- Turns a toy car's drive from the level motor shaft to the upright gears: 3 to 1 in, 3.2 to 1 out.
- Datum: its own upright axis, and the motor shaft's axis as height 0.
- Runs free on a 2 mm steel pin, between a boss at -1.8 mm and a collar at +4.0 mm.
- Input: an 8-tooth pinion, module 0.5, shifted +0.4, tip 5.25 mm. It lies level, from 3.7 to 9 mm out.
- Output: a 32-tooth spur, shifted -0.3, on an axis 10.5 mm away, at heights -1.1 to +1.2. A smaller pinion of 3.15 mm tip radius rises above it on the same axis.
- Input at stall 2.85 N mm; about 1,870 rpm, greased.
- One needed per car, 200,000 a year.

Both gears are one acetal moulding, so no joint has to carry the torque between them.

Twenty-four face teeth hang from a 1 mm disc above the motor's pinion. They lie between 5.9 and 6.9 mm radius. The disc ends at 7.0 mm, because the neighbour's small pinion begins 10.5 - 3.15 = 7.35 mm away. The tooth tips end at +1.75, which clears the 32-tooth spur by 0.55 mm.

Ten spur teeth below give the 3.2 to 1. Their +0.3 shift cancels the mating wheel's -0.3, so the pair runs at its plain centre distance of 10.5 mm, and the small gear gets stronger roots. At stall they carry 8.6 / 2.5 = 3.4 N.

The bore is 2.1 mm. The piece is 5.55 mm high in a gap of 5.8, which leaves 0.25 mm of end play. Both sets of teeth face down, so the mould opens straight.

The model, in CadQuery:

```python
"""Crown gear."""

import math
import cadquery as cq

GEAR_BORE = 2.1
MODULE, BACKLASH, PRESSURE = 0.5, 0.06, math.radians(20)
PINION = (8, 0.4)
SMALL = (10, 0.3)
CROWN_TEETH = 24
CROWN_R, CROWN_TIP, CROWN_ROOT, CROWN_T = (5.9, 6.9), 1.75, 2.8, 1  # tip and root: from the pinion's axis
CROWN_RATIO = CROWN_TEETH / PINION[0]
MOTOR_Z = 30
CROWN_Z = 28.25


def spur(teeth, shift, z0, z1):
    """Involute gear from z0 to z1 with a tooth on +x."""
    pitch_r = MODULE * teeth / 2
    base_r, root_r = pitch_r * math.cos(PRESSURE), pitch_r + MODULE * (shift - 1.25)
    tip_r = pitch_r + MODULE * (shift + 1)
    mid_r = base_r + (tip_r - base_r) * 0.4

    def at(r, side, tooth):
        angle = 2 * math.pi * tooth / teeth + side * half_tooth(teeth, shift, max(r, base_r))
        return r * math.cos(angle), r * math.sin(angle)

    outline = cq.Workplane("XY", origin=(0, 0, z0)).moveTo(*at(root_r, -1, 0))
    for k in range(teeth):
        outline = (
            outline.lineTo(*at(base_r, -1, k))
            .threePointArc(at(mid_r, -1, k), at(tip_r, -1, k))
            .lineTo(*at(tip_r, 1, k))
            .threePointArc(at(mid_r, 1, k), at(base_r, 1, k))
            .lineTo(*at(root_r, 1, k))
        )
        if k < teeth - 1:
            outline = outline.lineTo(*at(root_r, -1, k + 1))
    return outline.close().extrude(z1 - z0)


def half_tooth(teeth, shift, r):
    """Half the angle that a tooth spans at radius r."""
    pitch_r = MODULE * teeth / 2
    slope = math.acos(min(pitch_r * math.cos(PRESSURE) / r, 1))
    thick = MODULE * (math.pi / 2 + 2 * shift * math.tan(PRESSURE)) - BACKLASH / 2
    return thick / (2 * pitch_r) + math.tan(PRESSURE) - PRESSURE - math.tan(slope) + slope


def crown_teeth():
    """Face teeth for the 8-tooth pinion, whose axis lies in z = 0; they hang from a disc above, with a gap on +x."""
    sections = []
    for radius in CROWN_R:
        r = radius / CROWN_RATIO
        slope = math.tan(math.acos(MODULE * PINION[0] / 2 * math.cos(PRESSURE) / r))
        half = math.pi * r / PINION[0] - r * half_tooth(*PINION, r) - BACKLASH
        tip, root = (min(half + (z - r) * slope, 0.1 * radius + 0.05) for z in (CROWN_TIP, CROWN_ROOT + 0.1))
        points = [
            (radius, -tip, CROWN_TIP),
            (radius, tip, CROWN_TIP),
            (radius, root, CROWN_ROOT + 0.1),
            (radius, -root, CROWN_ROOT + 0.1),
        ]
        sections.append(cq.Wire.makePolygon([cq.Vector(*p) for p in points], close=True))
    tooth = cq.Solid.makeLoft(sections, True)
    turns = [360 * (k + 0.5) / CROWN_TEETH for k in range(CROWN_TEETH)]
    return cq.Workplane("XY").newObject([tooth.rotate(cq.Vector(0, 0, 0), cq.Vector(0, 0, 1), a) for a in turns])


result = (
    cq.Workplane("XY", origin=(0, 0, CROWN_ROOT))
    .circle(CROWN_R[1] + 0.1)
    .extrude(CROWN_T)
    .union(crown_teeth())
    .union(spur(*SMALL, CROWN_Z - MOTOR_Z, CROWN_ROOT))
    .faces(">Z")
    .workplane(origin=(0, 0, 0))
    .hole(GEAR_BORE)
)
```
